A driverless truck charges itself by driving past sprung shoes. This housing carries the truck's contacts on its right flank and insulates them.

Coordinates: x outward from the flank's steel face, y rearward from the front face of the truck's steel skirt (the bumper reaches 170 mm ahead of it), z from the floor.

- Two copper power bars, 90 × 24, lie along y on an upright face at x 96, centred at y 401, z 252 and 290. M6 screws from behind hold each at y 401 ± 30.
- A pilot bar, 60 × 16, sits at z 324 with screws at ± 20.
- Each bar has a 12 mm cable terminal behind its middle.
- The flank has tapped M6 holes at y 356 and 446, z 232 and 318, and lead holes behind the terminals.
- The flank's steel ends at z 360. Above it is the plastic hood, whose side lies up to 8 mm further in.
- Stay within y 320 to 478 and z 100 to 400.

Shoes press with 50 N each; 24 V, 60 A, so the housing must not feed a fire. 200 a year.

Insulation, fire resistance and many holes in one shell point to a moulding in flame-retardant PC-ABS. Folded steel would need an insulator under every bar. At 200 a year the tool must be simple, so the pod is open toward the flank and everything draws along x, without slides.

Outer walls are 3 mm, the tubes round the screw wells 2.6 mm. The floor that closes the pod above its chin is 1.5 mm at the flank, and its draft brings it to 4.7 mm at the contact face: expect a sink mark there, below the bars. The outside has 2° of draft; wells and bosses have 1°.

The fixing screws enter from outside through 13 mm wells, which take a washer and a driver. They clamp on 4 mm floors directly against the steel, so tightening does not bend the shell. The tubes round these wells also prop the contact face.

Behind each bar are 6.6 mm screw holes and a 14 mm hole for the terminal. The upper outer edge is rounded to 20 mm, which still leaves flat face under the pilot bar: the face is flat up to z 335, and the bar ends at 332. Below z 205 the pod stands 46 mm clear of the flank, as a hollow chin.

The pod's top is at z 358, 2 mm below the upper edge of the flank's steel, so that the steel closes the open back all the way up. A top at z 385 would stand 25 mm above the steel and leave a slot up to 8 mm wide in front of the hood, through which water or a dropped washer could fall among the live terminals.

CAD program (build123d, mm):

```python
"""Charging pod."""

from math import radians, tan
from build123d import *

def pair(u):
    return (-u, u)


def grid(us, vs):
    return [(u, v) for u in us for v in vs]


def around(centre, places):
    return [(centre[0] + u, centre[1] + v) for u, v in places]


CUT = Mode.SUBTRACT
SIDES = (-1, 1)
PASS = {3: 3.4, 4: 4.5, 5: 5.5, 6: 6.6, 8: 9, 10: 11, 12: 13.5, 16: 17.5}  # ISO 273 clearance holes
WALL, DRAFT, PIN_DRAFT = 3, 2, 1  # mouldings; degrees
POD_Y, POD_Z, POD_OUT, POD_NECK, POD_CHIN, POD_R, POD_BOSS_T, POD_WELL = (330, 472), (115, 358), 96, 46, 205, 20, 4, 13  # the flank's steel, which closes the back, ends at z 360
POD_SCREWS = grid((356, 446), (232, 318))
CONTACT_Z = (252, 290)
CONTACT_STUDS = 30
PILOT_Z = 324
PILOT_STUDS = 20
POD_MID = sum(POD_Y) / 2
POD_TERMINALS = grid([POD_MID], (*CONTACT_Z, PILOT_Z))


def level(z):
    """Sketch plane with x and y, looking up."""
    return Plane.XY.offset(z)


def front(y):
    """Sketch plane with x and z; it extrudes toward -y."""
    return Plane.XZ.offset(-y)


def flank(x):
    """Sketch plane with y and z; it extrudes toward +x."""
    return Plane.YZ.offset(x)


def outline(plane, corners):
    """A sketch through corners (u, v) or (u, v, radius)."""
    if sum(a[0] * b[1] - b[0] * a[1] for a, b in zip(corners, corners[1:] + corners[:1])) < 0:
        corners = corners[::-1]
    with BuildSketch(plane) as sketch:
        Polygon(*[c[:2] for c in corners], align=None)
        for u, v, radius in (c for c in corners if len(c) > 2 and c[2]):
            fillet(sketch.vertices().sort_by_distance((u, v, 0))[0], radius)
    return sketch.sketch


def block(x0, x1, y0, y1, z0, z1, mode=Mode.ADD):
    with Locations(((x0 + x1) / 2, (y0 + y1) / 2, (z0 + z1) / 2)):
        Box(abs(x1 - x0), abs(y1 - y0), abs(z1 - z0), mode=mode)


def rounds(axis, d, start, end, places=((0, 0),), mode=Mode.ADD):
    """Cylinders along an axis; each place gives the other two coordinates in the order x, y, z."""
    plane = {"x": flank, "y": front, "z": level}[axis]((start + end) / 2)
    with Locations(plane), Locations(*places):
        Cylinder(d / 2, abs(end - start), mode=mode)


def pins(plane, d, length, places, sense=1, mode=Mode.ADD):
    """Drafted round bosses or holes that start on a plane with that diameter, and grow (sense 1) or shrink (-1) along its normal."""
    with Locations(plane), Locations(*places):
        Cone(d / 2, d / 2 + sense * length * tan(radians(PIN_DRAFT)), length, align=(Align.CENTER, Align.CENTER, Align.MIN), mode=mode)


def slanted(origin, normal, x_dir=None):
    return Plane(origin=origin, x_dir=x_dir, z_dir=normal)


POD_STUDS = around((POD_MID, 0), grid(pair(CONTACT_STUDS), CONTACT_Z) + grid(pair(PILOT_STUDS), [PILOT_Z]))


def pod_form(inset):
    """The pod as a solid, that far inside its skin."""
    lean = tan(radians(DRAFT))
    with BuildPart() as form:
        block(0, POD_OUT - inset, 0, 2 * POD_MID, 0, 2 * POD_Z[1])
        for side, y, z in zip(SIDES, POD_Y, POD_Z):
            split(bisect_by=slanted((0, y, 0), (lean, side, 0)).offset(-inset), keep=Keep.BOTTOM)
            split(bisect_by=slanted((0, 0, z), (lean, 0, side)).offset(-inset), keep=Keep.BOTTOM)
        for end, radius in ((-1, POD_R), (0, 22)):
            fillet(form.edges().filter_by(Axis.Y).group_by(Axis.X)[-1].sort_by(Axis.Z)[end], radius - inset)
        fillet([e for end in (0, -1) for e in form.faces().sort_by(Axis.Y)[end].edges() if e.center().X > 1], 12 - inset)
    return form.part


def pod_step():
    """The gap between the skirt and the pod's chin."""
    low, drop = POD_Z[0] - 10, POD_NECK * tan(radians(PIN_DRAFT))
    with BuildPart() as step:
        corners = [(0, low - drop), (POD_NECK, low), (POD_NECK, POD_CHIN - drop), (0, POD_CHIN)]
        extrude(outline(front(POD_MID), corners), POD_OUT, both=True)
    return step.part


def pod_room():
    """What the mould's core leaves free: the inside, less a floor above the chin and four screw tubes; the gap behind the chin; and the holes behind the bars."""
    lean = POD_OUT * tan(radians(PIN_DRAFT))
    with BuildPart() as room:
        add(pod_form(WALL))
        extrude(outline(front(2 * POD_MID), [(0, POD_CHIN), (POD_OUT, POD_CHIN - lean), (POD_OUT, POD_CHIN + 1.5 + lean), (0, POD_CHIN + 1.5)]), 2 * POD_MID, mode=CUT)
        pins(flank(0), POD_WELL + 5, POD_OUT, POD_SCREWS, mode=CUT)
        add(pod_step())
        rounds("x", PASS[6], POD_OUT - WALL - 1, POD_OUT, POD_STUDS)
        rounds("x", 14, POD_OUT - WALL - 1, POD_OUT, POD_TERMINALS)
    return room.part


def pod_wells():
    """The screws sit at the bottom of these."""
    with BuildPart() as wells:
        pins(flank(0), PASS[6], POD_BOSS_T, POD_SCREWS)
        pins(flank(POD_BOSS_T), POD_WELL, POD_OUT, POD_SCREWS)
    return wells.part


with BuildPart() as pod:
    add(pod_form(0))
    add(pod_room(), mode=CUT)
    add(pod_wells(), mode=CUT)

result = pod.part
```
